- Job: the backbone of a prosthetic hand, from the wrist deck to the bar that carries the fingers.
- Datum: deck top, hand's middle; x to the little finger, y to the back, z to the fingertips.
- Deck, z = 0: M4 at (4.4, −8.8); M3 at (21.4, −1) and (21.4, 5.3); two 2 mm dowels.
- Finger bar, z = 55: M4 at (5.9, 1.2), M3 at (−12.3, 5.5), two dowels. Beyond x = 9.9 its underside drops to z = 52.5.
- Thumb axis: through (−16.5, −9, 4), leaning 10° back. A 5 mm pivot is pressed in 47.3 to 50.3 mm up it, with a sensor board below. Thumb stop: a side face 9 mm outboard of the axis for one end of the swing, a front face 7.45 mm behind it for the other.
- Keep free: a 10 mm motor along x to x = 11, at y = 3.3, z = 13.8; its gearbox to x = 18.2, z = 19.5.
- Also carries the main board (y = 11.2), the switch board and the palm cover's screw.
- Load: 33 N m at the deck, pushing fingers backward; 883 N along z.
- 300 a year.

The frame must pass 33 N m to the deck round a motor that lies in its way. It is milled from 7075-T6 as a window: a 3 mm web on one side, a 4.8 mm post on the other, and a beam joining them under the finger bar. The web steps forward past the motor. A strut behind the motor, tied to both by a rail, gives the frame its heel. Between rail and beam the window is closed all round, and can only be milled along y. An end mill can't cut a sharp inner corner, so each corner there has a radius of 1.5 mm: the narrowest place, 4.1 mm between the rail and the main board's boss, lets a 3 mm cutter in. The finger bar's M4 is tapped on through one of these corners.

The M4 stands 19.5 mm in front of that heel, so the tipping pulls it with about 1.7 kN (33 N m / 19.5 mm), against a preload of 5 kN. I estimate 330 MPa in the frame, to be tested.

The bar rests on one plane, under both of its screws. Beyond x = 9.6 the frame lies 0.3 mm below the bar, so the two pieces cannot rock on a second seat.

A flange reaches over the thumb to hold its top pivot, and a horn 4.5 mm thick hangs from it as the stop. The pivot's seat leans 10° and is bored on an angle plate.

The model, in build123d:

```python
"""Palm frame. The deck's top, z = 0 in the brief, is at z = 55.5 here; x and y are the same."""

import math
from collections import namedtuple
from build123d import *

X, Y, Z = Vector(1, 0, 0), Vector(0, 1, 0), Vector(0, 0, 1)
CUT = Mode.SUBTRACT
COARSE = {1.6: 0.35, 2: 0.4, 2.5: 0.45, 3: 0.5, 4: 0.7}
FINE = 0.5  # pitch of any size not listed; no thread here needs it
Bore = namedtuple("Bore", "at way d depth kind mouth through", defaults=("drill", 0, False))


def polar(r, angle, about=(0, 0)):
    return about[0] + r * math.cos(math.radians(angle)), about[1] + r * math.sin(math.radians(angle))


PLATFORM_Z1 = 55.5
DOWEL_D = 2
DOWEL_IN = 3
Digit = namedtuple("Digit", "name x z length lean")
OPEN_LEAN = 18
INDEX = Digit("index", -27.5, 144.5, 44, 36)
RING = Digit("ring", 13.5, 142, 42, OPEN_LEAN)
THUMB = Digit("thumb", -16.5, 89.5, 48.5, 60)
BLOCK_HALF = 7.25
BLOCK_H = 24
SEAT_H = 10
ROTATOR_AT = Vector(THUMB.x, -9, 59.5)
ROTATOR_LEAN = 10
ROTATOR = Location(ROTATOR_AT, (-ROTATOR_LEAN, 0, 0))
AXIS_UP = Plane(ROTATOR).z_dir
FLANGE_UNDER = 47.3
PIVOT_D = 5
PIVOT_SEAT = 50.3
PIVOT_HEAD_D = 6.5
PIVOT_MOUTH = 52.5
HORN_X0, HORN_X1, HORN_FRONT, HORN_ROOT, HORN_KNEE, HORN_TIP = -13.5, -9, BLOCK_HALF + 0.2, 2.5, 34, 31
WEB_X0, WEB_X1, POST_X0, POST_X1, FRAME_BACK = 1, 4, 18.4, 23.2, 8.5
BAR_SOLE, BAR_STEP_X, BAR_RELIEF = RING.z - BLOCK_H - SEAT_H, 9.9, 0.3
FRAME_TOP, FLANGE_TOP, FLANGE_X, FLANGE_FRONT = BAR_SOLE - BAR_RELIEF, INDEX.z - BLOCK_H - SEAT_H, -25, -6
FRAME_FRONT = -3
STRUT_X0, STRUT_X1, STRUT_BACK, RAIL_Y, RAIL_Z0, RAIL_Z1, BEAM_Z = 7.5, 10.6, 10.7, 3.5, 78.4, 84.4, 101
WEB_SIDE = [(-12.5, PLATFORM_Z1), (FRAME_FRONT, PLATFORM_Z1), (FRAME_FRONT, RAIL_Z0, 3.5), (FRAME_BACK, RAIL_Z0), (FRAME_BACK, FRAME_TOP), (FRAME_FRONT, FRAME_TOP), (FRAME_FRONT, 101), (-12.5, 86)]
WEB_FOOT = [(0.3, FRAME_FRONT), (0.3, -13), (5.9, -13), (9, -10.2), (9, FRAME_FRONT)]
POST_FOOT = [(POST_X0, FRAME_FRONT), (24.4, FRAME_FRONT), (24.4, 7.5), (22, STRUT_BACK), (POST_X0, STRUT_BACK)]
POST_X = (POST_X0 + POST_X1) / 2
FRAME_SCREW = (4.4, -8.8)
POST_SCREWS = [(21.4, -1), (21.4, 5.3)]
BAR_SCREWS = [((-12.3, 5.5, FLANGE_TOP), 3, 5.8, 4), ((5.9, 1.2, FLANGE_TOP), 4, 7.3, 3)]  # place, thread, counterbore, metal under the head
FRAME_DOWELS, BAR_DOWELS = [(8.3, -12.9, PLATFORM_Z1), (21.1, -4.8, PLATFORM_Z1)], [(-10.5, 1.4, FLANGE_TOP), (POST_X, 1.4, FRAME_TOP)]
PALM_SCREW = (3.5, 81.4)
BOARD_Y = 11.2
BOARD_SCREWS = [(POST_X, 80), (3.5, 91)]
WINDOW_R = 1.5  # the window is milled along y with a 3 mm cutter
# Its corners: x, z, the way each opens along x and z, and its front end. The last two are at the main board's boss
WINDOW_CORNERS = [(WEB_X1, RAIL_Z1, 1, 1, WEB_SIDE[0][0]), (POST_X0, RAIL_Z1, -1, 1, RAIL_Y), (POST_X0, BEAM_Z, -1, -1, FRAME_FRONT), (WEB_X1, BEAM_Z, 1, -1, FRAME_FRONT),
                  *[(WEB_X1, BOARD_SCREWS[1][1] + s * 2.5, 1, s, RAIL_Y) for s in (-1, 1)]]
SWITCH = Location(Plane((15.6, -10.8, 63), x_dir=(*polar(1, 35), 0), z_dir=(*polar(1, -55), 0)))  # the back of the switch board
SWITCH_SCREW_X = 7.2
SENSOR_SCREWS = [(-5.5, 1.5), (10.5, 1.5)]


def dowel_seat(at, gap=0.0):
    return Bore(at, -Z, DOWEL_D + gap, DOWEL_IN, "ream", 2.3)


def dowel_hole(at, depth=DOWEL_IN + 0.2, through=False):
    return Bore(at, Z, DOWEL_D + 0.02, depth, "ream", 2.4, through)


FRAME_BORES = [Bore((*FRAME_SCREW, PLATFORM_Z1), Z, 4, 7.2, "tap"), *[Bore((x, y, PLATFORM_Z1), Z, 3, 6, "tap") for x, y in POST_SCREWS],
               *[Bore(at, -Z, d, t, "tap", 0, True) for (at, d, *_), t in zip(BAR_SCREWS, (5.9, FLANGE_TOP - BEAM_Z + 2))],  # the M4 runs out through a rounded corner of the window
               *[Bore((x, BOARD_Y, z), -Y, 2, 5, "tap") for x, z in BOARD_SCREWS], Bore((PALM_SCREW[0], WEB_SIDE[0][0], PALM_SCREW[1]), Y, 3, 6, "tap"),
               *[Bore((SWITCH * Pos(s * SWITCH_SCREW_X, 0)).position, -Plane(SWITCH).z_dir, 1.6, 2.8, "tap") for s in (-1, 1)],
               *[Bore((ROTATOR * Pos(x, -y, FLANGE_UNDER + 4.4)).position, -AXIS_UP, 1.6, 4.4, "tap", 0, True) for x, y in SENSOR_SCREWS],
               *map(dowel_hole, FRAME_DOWELS), *map(dowel_seat, BAR_DOWELS)]
PIVOT_BORES = [Bore(ROTATOR_AT + AXIS_UP * PIVOT_MOUTH, -AXIS_UP, PIVOT_HEAD_D + 0.3, PIVOT_MOUTH - PIVOT_SEAT, "flat"),
               Bore(ROTATOR_AT + AXIS_UP * PIVOT_SEAT, -AXIS_UP, PIVOT_D, PIVOT_SEAT - FLANGE_UNDER, "ream", 0, True)]


def outline(corners):
    """A sketch through corners (u, v), each rounded if it has a radius."""
    points, edges, joints = [Vector(*c[:2]) for c in corners], [], []
    for k, corner in enumerate(corners):
        p = points[k]
        if len(corner) < 3 or not corner[2]:
            joints.append((p, p))
            continue
        a, b = (points[k - 1] - p).normalized(), (points[(k + 1) % len(points)] - p).normalized()
        half = math.acos(a.dot(b)) / 2
        leg = corner[2] / math.tan(half)
        joints.append((p + a * leg, p + b * leg))
        edges.append(Edge.make_three_point_arc(p + a * leg, p + (a + b).normalized() * corner[2] * (1 / math.sin(half) - 1), p + b * leg))
    edges += [Edge.make_line(joints[k - 1][1], joints[k][0]) for k in range(len(joints)) if (joints[k - 1][1] - joints[k][0]).length > 1e-6]
    face = Face(Wire(edges))
    return face if face.normal_at().Z > 0 else -face


def rect(u0, u1, v0, v1, r=0, r_top=None):
    r_top = r if r_top is None else r_top
    return outline([(u0, v0, r), (u1, v0, r), (u1, v1, r_top), (u0, v1, r_top)])


def disc(r, at=(0, 0)):
    return Pos(*at) * Face(Wire.make_circle(r))


def along_x(sketch, x0, x1, mode=Mode.ADD):
    """Extrudes a sketch drawn in y and z."""
    extrude(Plane.YZ.offset(x0) * sketch, x1 - x0, X, mode=mode)


def along_y(sketch, y0, y1, mode=Mode.ADD):
    """Extrudes a sketch drawn in x and z."""
    extrude(Plane.XZ.offset(-y0) * sketch, y1 - y0, Y, mode=mode)


def along_z(sketch, z0, z1, mode=Mode.ADD, at=Location()):
    """Extrudes a sketch drawn in x and y of the frame `at`."""
    extrude(at * Pos(0, 0, z0) * sketch, z1 - z0, Plane(at).z_dir, mode=mode)


def turn(profile, mode=Mode.ADD, at=Location()):
    """Revolves corners (radius, z) about z of the frame `at`."""
    revolve(at * (Plane.XZ * outline(profile)), Axis(at.position, Plane(at).z_dir), mode=mode)


def pitch(d):
    return COARSE.get(d, FINE)


def pilot(bore):
    """Diameter and full depth of the drill that opens a hole."""
    d = round({"tap": bore.d - pitch(bore.d), "ream": round(bore.d, 1) - 0.2, "bore": bore.d - 0.4}.get(bore.kind, bore.d), 2)
    return d, bore.depth + (0 if bore.through else {"tap": 2 * pitch(bore.d), "ream": 0.6}.get(bore.kind, 0))


def drill(bores):
    for b in bores:
        d, deep = pilot(b)
        point = 0 if b.through or b.kind in ("flat", "bore") else d / 2 * math.tan(math.radians(20))
        mouth = [(b.mouth / 2, 0), (b.d / 2, (b.mouth - b.d) / 2)] if b.mouth else [(b.d / 2, 0)]
        step = [(d / 2, b.depth), (d / 2, deep)] if deep > b.depth else []
        turn([(0, 0), *mouth, (b.d / 2, b.depth), *step, (0, deep + point)], CUT, Location(Plane(b.at, z_dir=b.way)))


under = lambda y, height=FLANGE_UNDER: (y, ROTATOR_AT.Z + (height - (y - ROTATOR_AT.Y) * AXIS_UP.Y) / AXIS_UP.Z)
on_axis = lambda y, height: tuple((ROTATOR * Pos(0, y, height)).position)[1:]
root = on_axis(HORN_ROOT, FLANGE_UNDER)
horn_top = [(FRAME_BACK, FLANGE_TOP), (root[0], FLANGE_TOP), root]
on_switch = lambda x, z: tuple((SWITCH * Pos(x, 0, z)).position)[:2]
pillar_top = SWITCH.position.Z + 2.5
with BuildPart() as frame:
    along_x(outline(WEB_SIDE), WEB_X0, WEB_X1)
    along_z(rect(POST_X0, POST_X1, FRAME_FRONT, FRAME_BACK), PLATFORM_Z1, FRAME_TOP)
    along_z(rect(WEB_X0, POST_X1, FRAME_FRONT, FRAME_BACK), BEAM_Z, FRAME_TOP)
    along_z(rect(WEB_X0, BAR_STEP_X - BAR_RELIEF, FRAME_FRONT, FRAME_BACK), FRAME_TOP, FLANGE_TOP)  # the knuckle bar's seat runs on under its M4
    along_z(rect(WEB_X0, POST_X1, RAIL_Y, FRAME_BACK), RAIL_Z0, RAIL_Z1)
    along_z(rect(STRUT_X0, STRUT_X1, FRAME_BACK, STRUT_BACK), PLATFORM_Z1, RAIL_Z1)
    along_x(outline([under(FLANGE_FRONT), under(FRAME_BACK), (FRAME_BACK, FLANGE_TOP), (FLANGE_FRONT, FLANGE_TOP)]), FLANGE_X, WEB_X0 + 1.5)  # flange over the thumb
    along_x(outline([*horn_top, under(FRAME_BACK)]), THUMB.x + HORN_X1, FLANGE_X)
    along_x(outline([*horn_top, on_axis(HORN_FRONT, HORN_KNEE), on_axis(HORN_FRONT, HORN_TIP), under(FRAME_BACK, HORN_TIP)]), THUMB.x + HORN_X0, THUMB.x + HORN_X1)  # horn
    along_z(rect(-5, WEB_X1, FLANGE_FRONT, FRAME_FRONT), 100, FLANGE_TOP, CUT)
    along_x(outline(WEB_SIDE), WEB_X0, WEB_X1)
    along_z(outline(WEB_FOOT), PLATFORM_Z1, pillar_top)
    along_z(outline(POST_FOOT), PLATFORM_Z1, pillar_top)
    along_z(outline([on_switch(-9, 0), on_switch(-5.4, 0), WEB_FOOT[3], WEB_FOOT[2]]), PLATFORM_Z1, pillar_top)  # pillars of the switch board
    along_z(outline([on_switch(5.4, 0), on_switch(9, 0), POST_FOOT[1], POST_FOOT[0]]), PLATFORM_Z1, pillar_top)
    x, z = PALM_SCREW
    along_y(rect(WEB_X0, x + 2.7, z - 3, z + 3), WEB_SIDE[0][0], FRAME_BACK)
    for x, z in BOARD_SCREWS:
        along_y(rect(x - 2.5, x + 2.5, z - 2.5, z + 2.5), 3.5, FRAME_BACK)
        along_y(disc(2.2, (x, z)), FRAME_BACK, BOARD_Y)
    for x, z, across, up, front in WINDOW_CORNERS:  # each rounding is rooted 1 mm deep in both of its walls
        side, end = x + across * WINDOW_R, z + up * WINDOW_R
        along_y(outline([(x, z, WINDOW_R), (x, end), (x - across, end), (x - across, z - up), (side, z - up), (side, z)]), front, FRAME_BACK)
    drill(FRAME_BORES + PIVOT_BORES)

result = frame.part
```
